The jaw presses a fuse blade against a fixed terminal and carries part of its 200 A. In a fault it may have to carry the whole pulse, 300,000 A²s. Heights z are from the panel, x from the pole's centre.

The blade is 4.76 mm thick, lies on the terminal's face at x 2.1 and spans z 40.5 to 69.1. It is pushed in from above. The jaw's foot lies on a spring's foot at z 29 and is clamped from above by the terminal, between x −10 and 5.6. The terminal's side rises at x 5.6 to z 40.5, and must stay clear. Two M6 screws pass at x −2.4, 20.4 mm apart, with a 3.85 mm pin midway. Side walls are 30.5 mm apart. A separate spring pushes on the jaw's back near z 55 and gives most of the force. Nothing may stand above z 76. Make 60,000 a year.

It must conduct, flex and wear well under a sliding blade, so it is tin-plated phosphor bronze, blanked and bent in a progressive die. At 0.8 × 30 mm it has 24 mm². The full fault pulse would warm it by about 20 K.

The foot holds three holes and ends in a 97° bend of 2.4 mm inner radius, three thicknesses. The leaf leans toward the terminal and has its crest at about z 56, close to the blade's middle, so the blade lies flat. There the gap is 3.0 mm, and a blade opens it by 1.8.

Alone the leaf gives about 20 N/mm, or 35 N. At its root that is 35 × 26.4 / 3.2 = 290 MPa, which leaves the heavy work to the spring.

Above the crest the leaf turns 1° outward, then a 40° bend forms a lip. Its edge stands about 2 mm outside the blade's face, so a blade pushed straight down cannot land on it.

The model, in build123d:

```python
"""Contact jaw."""

from build123d import *

screw_x = -2.4
screw_pitch = 20.4
pip_hole = 4
lug_l = 30
foot_x, strip_w, tip_r, screw_hole = -9.5, lug_l, 1.5, 6.4
jaw_t, jaw_legs, jaw_bends = 0.8, (15, 22.5, 8.5, 3.5), ((97, 2.4), (-8, 6.4), (-40, 6.4))
screw_ys = (-screw_pitch / 2, screw_pitch / 2)


def strip(t, legs, bends):
    """Side view of a bent strip whose foot lies on z = 0."""
    with BuildSketch() as side:
        with BuildLine():
            run = Line((foot_x, t / 2), (foot_x + legs[0], t / 2))
            for (angle, r), leg in zip(bends, legs[1:]):
                arc = JernArc(run @ 1, run % 1, r + t / 2, angle)
                run = Line(arc @ 1, arc @ 1 + (arc % 1) * leg)
        trace(line_width=t)
    return side.sketch


def tip_corners(leaf, t):
    return leaf.edges().filter_by(lambda edge: abs(edge.length - t) < 0.01).sort_by(Axis.Z)[-2:]


with BuildPart() as jaw:
    with BuildSketch(Plane.XZ):
        add(strip(jaw_t, jaw_legs, jaw_bends))
    extrude(amount=strip_w / 2, both=True)
    fillet(tip_corners(jaw, jaw_t), tip_r)
    with Locations(*[(screw_x, y, jaw_t) for y in screw_ys]):
        Hole(screw_hole / 2, jaw_t)
    with Locations((screw_x, 0, jaw_t)):
        Hole(pip_hole / 2, jaw_t)

result = jaw.part
```
